Design the lid of an acetone tank that is opened by hand for cleaning; 100 are needed a year. It lies on a flat rim, 208 mm outside, with an O-ring seat 181 mm across. Four M10 swing bolts with 25 mm nut faces stand on a radius of 111 mm, the first at 14 degrees from x, the rest at right angles, and must tip outward without their nuts coming off. Measured from the middle, a filling nipple with a 43.8 mm spigot is welded on at (42, -2), and two R1/4 taper plugs go in at (-55, 20) and (-20, -55). The relief valve opens at 1.3 bar.

Acetone and a welded nipple point to 304. The lid is flat and laser-cut from 9.5 mm plate, so it needs no flange or dished form.

The plate is 208 mm across, like the rim. Four ears, 32 mm wide, reach out to a radius of 125 mm. Each has an 11 mm slot, open outward, so that a loosened bolt swings clear with its nut on. The ears are wider than the 25 mm nuts.

Pressure lifts the lid with 0.13 × π/4 × 181² = 3.3 kN, or 840 N a bolt. The nuts hold it, so as a plate held round the bolts' circle, and taken as loaded all over, it sees about 1.24 × 0.13 × (111 / 9.5)² = 22 MPa. Even three times that beside the filling hole is far below yield.

The thickness also gives the G1/4 threads seven turns. The filling hole is 44.1 mm for the spigot. The upper edges are broken 0.25 mm and the lid is tumbled, as hands lift it.

CAD program (CadQuery, mm):

```python
"""Solvent lid."""

import cadquery as cq

T95 = 9.53
G14 = 13.16
G112 = 47.8
EDGE_BREAK = 0.25  # on the upper edges; the others are drawn sharp, and tumbling dulls them
SOLVENT_TANK = (170, 450, 64)
SOLVENT_BOLT_ANGLE = 14
SOLVENT_FILL, SOLVENT_PORTS = (42, -2), ((-55, 20), (-20, -55))
RIM_W = 19
BOLT_OUT = 26
SPIGOT = 4

d = SOLVENT_TANK[0]
angle = SOLVENT_BOLT_ANGLE
fill = SOLVENT_FILL
ports = SOLVENT_PORTS

ears = (  # forked ears for the swing bolts
    cq.Workplane("XY")
    .polarArray(d / 2 + BOLT_OUT - 6, 0, 360, 4)
    .rect(40, 32)
    .extrude(T95)
    .edges("|Z")
    .fillet(5)
)
slots = (
    cq.Workplane("XY")
    .polarArray(d / 2 + BOLT_OUT + 10, 0, 360, 4)
    .slot2D(20 + 11, 11)
    .extrude(T95)
)

lid = (
    cq.Workplane("XY")
    .circle(d / 2 + RIM_W)
    .extrude(T95)
    .union(ears)
    .cut(slots)
    .faces(">Z")
    .edges()
    .chamfer(EDGE_BREAK)
    .rotate((0, 0, 0), (0, 0, 1), angle)
)
lid = (
    lid.faces(">Z")
    .workplane(origin=(0, 0, 0))
    .pushPoints([fill])
    .hole(G112 - SPIGOT + 0.3)
    .pushPoints(ports)
    .hole(G14)  # G1/4, plugged; for a vacuum line and a return line
)

result = lid
```
